Two hinges join the equal trays of a folding game case. Each hinge has two leaves and a pin, and one part should serve as both leaves. The datum is the pin's axis, which lies in the plane of the trays' rims.

- Each tray's outer wall face is 2.1 mm from the axis; open, the walls face each other 4.2 mm apart
- Walls reach 26 mm below the rim and are 8.5 mm pine under a thin covering
- Pin: 1.7 mm across and 30 mm long, with a 1.9 mm knurl over 6 mm at one end, which must grip in one leaf
- Screws: 2.2 mm tapping, heads 4.2 mm across and 1.8 mm high
- Swing: 180°
- Shut, the case stands on feet 4 mm high on these walls; the hinge must not touch the ground
- Load: 136 N on each hinge, pulling the axis away from the wall
- 20,000 a year

With 4.2 mm between the walls, thickness decides everything. I use 0.9 mm DC01 steel, cut, curled and cranked in a progressive die and nickel-plated.

The knuckles have a 1.8 mm bore and are 3.6 mm across. A 15° crank holds them 0.3 mm off the wall and centres them on the axis. Shut, they reach 3.9 mm from the wall, just inside the feet.

Each leaf has two knuckles 7.3 mm long, offset so that the same leaf turned end for end fills the spaces. The end knuckle takes the whole 6 mm knurl.

Two facing screw heads would need 5.4 mm. The holes are therefore at −11 and +4 mm from the middle, and the mate's heads fall at least 7 mm away.

The leaf is 30 mm wide. At the screw line, 4.5 mm from the axis, 25 mm of steel is left: 136 × 4.5 / (25 × 0.9² / 6) = 181 MPa. Yield is about 200 MPa, so the margin is small.

The part in FreeCAD (millimetres):

```python
"""Hinge leaf. Two knuckles; turned end for end, the same leaf is its own mate."""

from math import cos, radians, sin, tan
import FreeCAD as App
import Part
from FreeCAD import Vector

SCREW_HOLE = 2.5
HINGE_L = 30
GAP = 4.2
LEAF, LEAF_T, NOTCH, CURL, KNUCKLE, KNUCKLE_BORE = 17, 0.9, 2.2, 275, 7.3, 1.8
KNUCKLES = (-HINGE_L / 2, (HINGE_L / 4 - KNUCKLE) / 2)  # where each begins
CRANK, STAND_OFF = 15, (GAP - KNUCKLE_BORE) / 2 - LEAF_T  # the knuckles are cranked off the wall, for room for feet and screw heads
CRANK_Z = -STAND_OFF / tan(radians(CRANK))
LEAF_HOLES = [(-11, -4.5), (4, -4.5)]  # one close under each knuckle


def crank(radius, angle):
    """A point (y, z) on the crank's bend."""
    a = radians(angle)
    return Vector(0, STAND_OFF + radius * cos(a), CRANK_Z + radius * sin(a))


def curl(radius, angle):
    """A point (y, z) on the curl round the pin."""
    a = radians(angle)
    return Vector(0, radius * cos(a), radius * sin(a))


inner = KNUCKLE_BORE / 2
outer = inner + LEAF_T

leaf = Part.makeBox(
    HINGE_L, LEAF_T, LEAF - NOTCH, Vector(-HINGE_L / 2, GAP / 2 - LEAF_T, -LEAF)
)
corners = [
    e
    for e in leaf.Edges
    if abs(e.CenterOfMass.z + LEAF) < 1e-6
    and abs(abs(e.CenterOfMass.x) - HINGE_L / 2) < 1e-6
]
leaf = leaf.makeFillet(1.5, corners)

start = Vector(0, GAP / 2 - LEAF_T, CRANK_Z - NOTCH)
end = Vector(0, GAP / 2, CRANK_Z - NOTCH)
profile = [
    Part.LineSegment(start, crank(inner, 0)),
    Part.Arc(crank(inner, 0), crank(inner, CRANK / 2), crank(inner, CRANK)),
    Part.LineSegment(crank(inner, CRANK), curl(inner, CRANK)),
    Part.Arc(curl(inner, CRANK), curl(inner, CRANK + CURL / 2), curl(inner, CRANK + CURL)),
    Part.LineSegment(curl(inner, CRANK + CURL), curl(outer, CRANK + CURL)),
    Part.Arc(curl(outer, CRANK + CURL), curl(outer, CRANK + CURL / 2), curl(outer, CRANK)),
    Part.LineSegment(curl(outer, CRANK), crank(outer, CRANK)),
    Part.Arc(crank(outer, CRANK), crank(outer, CRANK / 2), crank(outer, 0)),
    Part.LineSegment(crank(outer, 0), end),
    Part.LineSegment(end, start),
]
knuckle = Part.Face(Part.Wire([g.toShape() for g in profile])).extrude(Vector(KNUCKLE, 0, 0))

leaf = leaf.multiFuse([knuckle.translated(Vector(x, 0, 0)) for x in KNUCKLES]).removeSplitter()

for x, z in LEAF_HOLES:
    screw_hole = Part.makeCylinder(
        SCREW_HOLE / 2, LEAF_T, Vector(x, GAP / 2 - LEAF_T, z), Vector(0, 1, 0)
    )
    leaf = leaf.cut(screw_hole)

result = leaf.removeSplitter()
Part.show(result)
```
